The part joins a soft hose to a printed plastic pipe that carries thinned wood glue.

- Pipe end, the datum: a flat face 10 mm across with a hole 5.2 mm wide and 7 mm deep.
- Hose: silicone, 2.5 mm bore, 4.5 mm outside. A cable tie 2.5 mm wide goes round it.
- The hose is pulled off for cleaning while the part stays in the pipe.
- The passage may be nowhere narrower than the hose.
- Flow up to 100 ml/min, wet all day.
- Ten are needed each year.

The passage sets the bore at 2.5 mm, so the walls outside it have to be thin. Brass turns cleanly at that size and does not rust.

The shank is 4.9 mm across and 6 mm long. In the 5.2 mm hole that leaves 0.15 mm all round for glue and 1 mm free at the bottom. A 7 mm collar, 2 mm thick, stops on the pipe's face and sets the depth.

The hose end is 8 mm long. Its root is 3.5 mm across, which stretches the hose by 1 mm, and it keeps that size for 5 mm so that the tie has a straight seat. The crest beyond is 4.1 mm and holds the tied hose back. From there a 3 mm cone runs down to 3.1 mm to start the hose, with a wall of 0.3 mm at the tip.

The model, in CadQuery:

```python
"""Tube barb."""

import cadquery as cq

LEAD_IN = 0.4
BARB_SHANK_D, BARB_PLAY, BARB_SHANK_L, BARB_COLLAR_D, BARB_COLLAR_T = 5.2, 0.3, 6, 7, 2
BARB_D, BARB_CREST_D, BARB_TIP_D, BARB_L, BARB_CONE_L, BARB_BORE = 3.5, 4.1, 3.1, 8, 3, 2.5


def turned(outline):
    """A half section of (radius, z) points, revolved about z."""
    return cq.Workplane("XZ").polyline(outline).close().revolve(360, (0, 0), (0, 1))


def barb_outline(z):
    """A barb that stands on a shoulder at z. Its bore is as wide as the tube's."""
    crest = z + BARB_L - BARB_CONE_L
    return [(BARB_D / 2, z), (BARB_D / 2, crest), (BARB_CREST_D / 2, crest), (BARB_TIP_D / 2, z + BARB_L), (BARB_BORE / 2, z + BARB_L)]


shank, collar = (BARB_SHANK_D - BARB_PLAY) / 2, BARB_COLLAR_D / 2
barb = turned([
    (BARB_BORE / 2, -BARB_SHANK_L), (shank - LEAD_IN, -BARB_SHANK_L), (shank, LEAD_IN - BARB_SHANK_L), (shank, 0), (collar, 0), (collar, BARB_COLLAR_T),
    *barb_outline(BARB_COLLAR_T)])

result = barb
```
